- Turns with the water in a pipe sensor and works a magnetic switch outside the wall. Wanted: 12 pulses a litre within 5%, from 10 to 200 L/min.
- Datum: pipe axis, z = 0 midway between the bearings, inlet at +z.
- Tube: 42.1 mm bore at z = 8, widening to 42.5 at z = -8. A press fit can push it in by 0.15 mm locally.
- Bearing bosses: faces at z = ±10.5. End float ±0.2.
- Shaft: 2 mm across from z = -12 to 12, fixed in the rotor, with 1 mm journals beyond.
- Switch: face 25.6 mm from the axis at z = 0, behind non-magnetic steel. One pole turns it on, the opposite pole off; it needs up to 2.25 mT.
- Water to 70 °C, with fine dirt.
- Yearly need: 5,000.

Making the blades themselves the magnet puts the poles 5.2 mm from the switch and needs no separate magnets. The material is PPS of the PPS-GF40 class with strontium ferrite as filler instead of glass; ferrite does not rust. It is moulded over the shaft, then magnetised.

Six blades, alternately north and south, give three pulses a turn. With a 200 mm lead and about 1,220 mm² of free area, a turn passes 0.244 L: 12.3 pulses a litre before bearing drag.

The diameter of 40.8 mm leaves at least 0.65 mm at the tips of a centred rotor, or 0.5 where the tube is pressed in. The blades are 1.3 mm thick and 16 long, and twist only 28.8° of their 60° pitch. They do not overlap along the axis, so the mould opens straight. The 9 mm hub is drafted 0.5° toward whichever mould half forms it. A 6 mm hollow, 10 deep from the rear, leaves 7.5 mm of hub gripping the shaft.

The model, in FreeCAD:

```python
"""Rotor."""

import math

import FreeCAD as App
import Part
from FreeCAD import Vector

ROTOR_D = 40.8
BLADES, BLADE_L, BLADE_T, LEAD = 6, 16, 1.3, 200  # left-hand helix
TWIST = 360 * BLADE_L / LEAD
HUB_D, HUB_NOSE_L, HUB_END_D = 9, 1.5, 7.6
HUB_DRAFT, HUB_STEP, SHUT_OFF = 0.5, 0.1, 6  # behind each blade the hub is drafted the other way, up to a step of this twist
HOLLOW_D, HOLLOW_L = 6, 10  # cored from the rear
SHAFT_D = 2

AXIS = Vector(0, 0, 1)
REAR = Vector(0, 0, -BLADE_L / 2)  # centre of the blades' rear edge


def tan(degrees):
    return math.tan(math.radians(degrees))


def twist_extrude(profile, angle):
    """Sweep a wire from the rear over the blade length, turning it about the axis."""
    spine = Part.Wire(Part.makeLine(REAR, REAR + AXIS * BLADE_L))
    helix = Part.makeHelix(360 / abs(angle) * BLADE_L, BLADE_L, 1, 0, angle < 0)
    helix.translate(REAR)
    sweep = Part.BRepOffsetAPI.MakePipeShell(spine)
    sweep.setAuxiliarySpine(helix, True, 0)
    sweep.add(profile)
    sweep.build()
    sweep.makeSolid()
    return sweep.shape()


HUB_TAPER = BLADE_L * tan(HUB_DRAFT)


def behind_blade():
    """The wedge between a blade and the middle of the gap beside it, which lies open to the rear."""
    pitch = 360 / BLADES
    inner = (HUB_D + HOLLOW_D) / 4

    def polar(radius, degrees):
        a = math.radians(degrees)
        return REAR + Vector(radius * math.cos(a), radius * math.sin(a), 0)

    def sector(angle):
        a, b = polar(inner, angle - pitch), polar(ROTOR_D, angle - pitch)
        c, d = polar(ROTOR_D, angle), polar(inner, angle)
        return Part.Wire([
            Part.makeLine(a, b),
            Part.makeLine(b, c),
            Part.makeLine(c, d),
            Part.Arc(d, polar(inner, angle - pitch / 2), a).toShape(),
        ])

    along_blade = twist_extrude(sector(TWIST / 2), -TWIST)
    mid_gap = twist_extrude(sector(pitch / 2 - SHUT_OFF / 2), SHUT_OFF)
    return along_blade.common(mid_gap)


def blade():
    x1 = HOLLOW_D / 2 + BLADE_T / 4
    x2 = x1 + ROTOR_D / 2
    y = BLADE_T / 2
    corners = [(x1, -y), (x2, -y), (x2, y), (x1, y), (x1, -y)]
    profile = Part.makePolygon([REAR + Vector(px, py, 0) for px, py in corners])
    profile.rotate(Vector(0, 0, 0), AXIS, TWIST / 2)
    helix = twist_extrude(profile, -TWIST)
    return helix.common(Part.makeCylinder(ROTOR_D / 2, 2 * BLADE_L, Vector(0, 0, -BLADE_L)))


def hub():
    """Drafted toward the front, as it is before each blade."""
    end = BLADE_L / 2
    front = HUB_D / 2 - HUB_TAPER
    body = Part.makeCone(HUB_D / 2, front, BLADE_L, REAR)
    nose = Part.makeCone(front, HUB_END_D / 2, HUB_NOSE_L, Vector(0, 0, end))
    return body.fuse(nose)


def hub_behind():
    """Drafted toward the rear, as it is behind each blade."""
    front = HUB_D / 2 - HUB_TAPER - HUB_STEP
    return Part.makeCone(front - HUB_TAPER, front, BLADE_L, REAR)


def hub_hollow():
    end_r = HOLLOW_D / 2 - HOLLOW_L * tan(2 * HUB_DRAFT)
    hollow = Part.makeCone(HOLLOW_D / 2, end_r, HOLLOW_L, REAR)
    end_edge = max(hollow.Edges, key=lambda e: e.CenterOfMass.z)
    return hollow.makeFillet(BLADE_T / 2, [end_edge])


relief, one_blade = behind_blade().cut(hub_behind()), blade()
angles = [i * 360 / BLADES for i in range(BLADES)]

rotor = hub()
for angle in angles:
    rotor = rotor.cut(relief.rotated(Vector(0, 0, 0), AXIS, angle))
for angle in angles:
    rotor = rotor.fuse(one_blade.rotated(Vector(0, 0, 0), AXIS, angle))
rotor = rotor.cut(hub_hollow())
rotor = rotor.cut(Part.makeCylinder(SHAFT_D / 2, 2 * BLADE_L, Vector(0, 0, -BLADE_L)))

result = rotor.removeSplitter()
Part.show(result)
```
